Requirements for the catch that lets a toy robot's foot roller turn forward only:

- Datum: the roller's axle; X backward, Y up, Z along the axle (mm).
- The ratchet beside the tyre has 18 teeth, root radius 3.9 and tip radius 4.6, from Z 4.5 to 6.8. Its top runs toward −X when the robot rolls forward.
- The tyre, radius 6, ends at Z 4.5 and must not be touched.
- The sole has open slots for a pivot at (3.4, 9.3): 2.6 wide, from Z −9.15 to 9.15. Ribs of the foot close them from above.
- It must ride over the teeth going forward, lifting up to 20°, and hold about 3 N at the teeth going backward.
- It works upright on a floor, with a little dust. No room for a spring.

Background: each foot has two such rollers, so 400,000 a year are needed.

With no room for a spring, gravity has to do the work. The blade hangs forward from its pivot and drops onto the ratchet by its own weight. That is also the risk: thick grease or fluff could hold it up, so this needs testing.

Pivot and blade are one PA6 moulding. The cross pin, 2.4 mm thick and 18 mm long, lies in the sole's slots with 0.15 mm at each end, and its length keeps the light blade square.

The blade is a short strut, about 8 mm from pivot to tip, so a tooth pushing back loads it in compression. The tip meets the ratchet ahead of the top, at 122° from the rear. The pivot lies 15° outside the tangent there, so a pushing tooth draws the tip deeper instead of throwing it out. At 3 N on its narrowest section, about 1.1 × 2 mm, the direct stress is about 1.4 MPa. The load line passes up to 0.9 mm beside the middle of that section, and the bending brings the total to about 8 MPa, which is still low.

The blade is 2 mm wide and starts at Z 4.85, clear of the tyre by 0.35 mm.

The model, in build123d:

```python
"""Pawl. A blade on a cross pin, which its weight keeps on the ratchet."""

import math
from build123d import *

ROLLER_W = 9
RATCHET = (18, 3.9, 4.6)  # beside the tyre: teeth, root and tip radius
RATCHET_W = 2.6
PAWL_AT = (3.4, 9.3)  # its pivot, behind and over the axle
PAWL_TIP = 122  # degrees round the ratchet, from behind over the top
PAWL_PIN_D = 2.4
PAWL_FACE = ROLLER_W / 2 + 0.35
AXLE_L = 18


def turned(profile, at=(0, 0, 0), way="Z", side=0):
    """A profile of (radius, place) turned about an axis through at; with a side, only the half on that side of the parting."""
    axis, across = {"X": ((1, 0, 0), (0, 1, 0)), "Y": ((0, 1, 0), (-1, 0, 0)), "Z": ((0, 0, 1), (1, 0, 0))}[way]
    face = Face(Wire.make_polygon([Vector(at) + Vector(across) * (r * (side or 1)) + Vector(axis) * s for r, s in profile]))
    return Solid.revolve(face, 180 if side else 360, Axis(at, axis))


def polar(r, turn):
    return (r * math.cos(math.radians(turn)), r * math.sin(math.radians(turn)))


def pawl_outline():
    """X backward and Y up from the roller's axle. The pivot lies 15 degrees outside the tangent at its tip, so a tooth that pushes draws it in."""
    tip, (x, y) = Vector(polar(RATCHET[1] + 0.12, PAWL_TIP)), PAWL_AT
    corners = (tip, tip + Vector(polar(2.2, 57)), Vector(x + 0.9, y - 1.1), Vector(x - 0.8, y + 1.1), tip + Vector(polar(1.7, PAWL_TIP - 8)))
    return [(p.X, p.Y) for p in corners]


r = PAWL_PIN_D / 2
with BuildPart() as pawl:
    with BuildSketch(Plane.XY.offset(PAWL_FACE)):
        Polygon(*pawl_outline(), align=None)
        with Locations(PAWL_AT):
            Circle(r + 0.4)
    extrude(amount=RATCHET_W - 0.6)
    add(turned(((0, -AXLE_L / 2), (r - 0.1, -AXLE_L / 2), (r + 0.03, PAWL_FACE), (r, AXLE_L / 2), (0, AXLE_L / 2)), (*PAWL_AT, 0)))

result = pawl.part
```
